Paint and air hoses, a bundle about 17 mm across, pass through a turning steel shaft in a robot's wrist and must not chafe on it. The shaft's bore is Ø53 and 46.6 mm long. At each end stands a fixed plastic elbow with a 50 mm bore; the elbows' end faces are 48 mm apart, and the first is 0.4 mm from the start of the shaft's bore. The shaft turns at up to 1,000°/s against the elbows, and the hoses lean on the wall with little force. Paint thinner may drip inside. The liner has to stay with the shaft and be replaceable, and 400 a year are needed.

The liner continues the elbows' 50 mm bore, so that the hoses meet no step. With the shaft's Ø53 that leaves a wall of 1.5 mm, thin but backed by steel over almost all its length.

It is 47.2 mm long, 0.4 mm short of the elbow at each end. It can't rub on them in normal running, and if it creeps they stop it, so it needs no collar or glue. An outside of Ø53.3 gives a press of 0.3 mm, which makes it turn with the shaft. A light press of 0.06 mm isn't enough: across Ø53, acetal shrinks about 0.005 mm more than steel for each °C, so some 12 °C of cooling uses it up, and creep frees the liner sooner. The 0.3 mm lasts for some 60 °C, and still for 30 °C once creep has taken half of it. The bore is turned to Ø50.3, which the press closes to about 50 mm. The press also lengthens the liner by up to 0.1 mm, which the gaps at its ends take up. A bench press pushes it in or out with 1 to 2 kN, so it can be replaced.

Acetal slides well on the hoses and withstands thinner. At 400 a year a plain tube doesn't earn a mould, so it is turned from acetal tube. The ends stay square: a chamfer would use up much of so thin a wall and widen the gaps where a hose could catch.

The model, in FreeCAD:

```python
"""Bend sleeve. It lies about z and starts at z = 28.4, with the shaft's bore; the first elbow ends at z = 28."""

import FreeCAD as App
import Part
from FreeCAD import Vector

WRIST_SPAN = 104
SLEEVE_PRESS = 0.3  # on the diameter, so that cooling and creep don't free the liner; it closes the bore by about as much
HOSE_BORE = 50
SLEEVE_D = 53
GUARD_LEG = 28

SLEEVE_START = GUARD_LEG + 0.4


def guard_sleeve(end):
    """The liner of a tube's bore; the elbows at its ends keep it from creeping out."""
    start, length = Vector(0, 0, SLEEVE_START), end - SLEEVE_START
    outside = Part.makeCylinder((SLEEVE_D + SLEEVE_PRESS) / 2, length, start)
    inside = Part.makeCylinder((HOSE_BORE + SLEEVE_PRESS) / 2, length, start)
    return outside.cut(inside)


BEND_SLEEVE = guard_sleeve(WRIST_SPAN - SLEEVE_START)

result = BEND_SLEEVE
Part.show(result)
```
